The free end of a robot vacuum's brush roller turns at about 1,200 rpm in a 623 ball bearing (3 × 10 × 4 mm), which needs a holder that comes out with the roller for cleaning. Take the datum on the roller's axis at the bearing's inner face, counting outward. Around it is a housing, half round with a radius of 20.2 mm above the axis and with nearly upright walls below; a removable guard closes it 12.5 mm under the axis, and two ribs on that guard begin at 6.6 mm. The roller's flange turns at -2.6 mm. Hair and grit are everywhere, the radial load is about 6 N, and 100,000 are needed a year.

No screw may hold this piece, as the user takes it out by hand. So it fills the housing's half round: radius 20.05, with 0.15 mm of play, and a flat foot that stands on the guard. Below the axis it stays round, which leaves a wedge open at each side, about 4.6 mm wide at the foot. The flat stops it from turning. The guard's ribs, 0.2 mm behind its back, keep it from sliding outward.

It is an ABS cup, injection moulded, with walls and back of 2 mm and a depth of 7.9 mm. With only 6 N to carry, a solid block would add nothing but sink marks.

In the middle, a boss of 13.6 mm holds the bearing. The seat is 9.92 mm, an 0.08 mm press fit. It opens toward its mouth, but only to 9.95 mm, so it is the bearing's own rounded edge that leads it in. Behind the bearing a 7.5 mm recess keeps the turning inner ring and its pin off the plastic.

The cup's rim reaches 1.5 mm past the bearing toward the roller. At the foot, where it passes the turning flange, 1.1 mm is left between them.

The cup alone doesn't keep hair and grit out: above the foot a ring 6 mm wide is open round the flange, and behind it a boss that ended at the bearing would leave that and 2.6 mm of the turning roller end bare. So the boss is carried on 2.1 mm toward the roller as a collar, and only 0.5 mm is left to the flange. Its bore of 10.2 mm lets the bearing through to its seat. Fine grit and a single hair can still pass the gap, so the bearing is bought with seals, as 623-2RS, which has the same size.

CAD program (CadQuery, mm):

```python
"""Idle cap. Holds the bearing 623-2RS and fills the housing's half round; its flat foot stands on the guard.

Built along the roller's axis, with y up. The brief's datum lies at z = -85, and outward is -z.
ROLLER_R and GUARD_Z are the heights of the axis and of the guard's top over the floor.
"""

import math
import cadquery as cq

DRAFT = 0.6  # degrees, on all deep walls
PRESS, MOST_PRESS = 0.01, 0.08  # interference of pins and shafts in mouldings: as a share, and at most
ROLLER_R = 19
ROLLER_X = (-80, 75.5)
ARCH_R = 20.2
GUARD_Z = 6.5


def tight(d):
    """The bore in a moulding that grips this size."""
    return d - min(PRESS * d, MOST_PRESS)


def widen(length, draft=DRAFT):
    """What the draft adds to a radius over this length."""
    return length * math.tan(math.radians(draft))


def prism(inset, start, end):
    """The cap's outline at start, narrowing outward to end by the draft."""
    r = ARCH_R - 0.15 - inset
    foot = GUARD_Z - ROLLER_R + 0.05 + inset
    x = math.sqrt(r**2 - foot**2)
    return (
        cq.Workplane(cq.Plane((0, 0, start), (-1, 0, 0), (0, 0, -1)))
        .moveTo(x, foot)
        .threePointArc((0, r), (-x, foot))
        .close()
        .extrude(start - end, taper=DRAFT)
    )


def turned(*points):
    """A solid of revolution about the roller's axis, from points (radius, z)."""
    return cq.Workplane("XZ").polyline(points).close().revolve(360, (0, 0), (0, 1))


IDLER_Z = ROLLER_X[0] - 5  # the idle bearing's inner face

back = IDLER_Z - 6.4
collar = IDLER_Z + 2.1  # the boss's end, 0.5 from the roller's flange, against hair

boss = turned(
    (0, back + 1),
    (13.6 / 2 + widen(collar - back - 1), back + 1),
    (13.6 / 2, collar),
    (0, collar),
)

seat_r = tight(10) / 2
bore = turned(
    (0, IDLER_Z - 5.2),
    (7.5 / 2, IDLER_Z - 5.2),
    (7.5 / 2 + widen(1.2, 5), IDLER_Z - 4),
    # the seat is straight along its land and opens from there to its mouth
    (seat_r, IDLER_Z - 4),
    (seat_r, IDLER_Z - 1.4),
    (seat_r + widen(1.4), IDLER_Z),
    # lets the bearing through to its seat
    (10.2 / 2, IDLER_Z),
    (10.2 / 2 + widen(collar - IDLER_Z), collar),
    (0, collar),
)

cap = (
    prism(0, IDLER_Z + 1.5, back)
    .cut(prism(2, IDLER_Z + 1.5, back + 2))
    .union(boss)
    .cut(bore)
)

result = cap
```
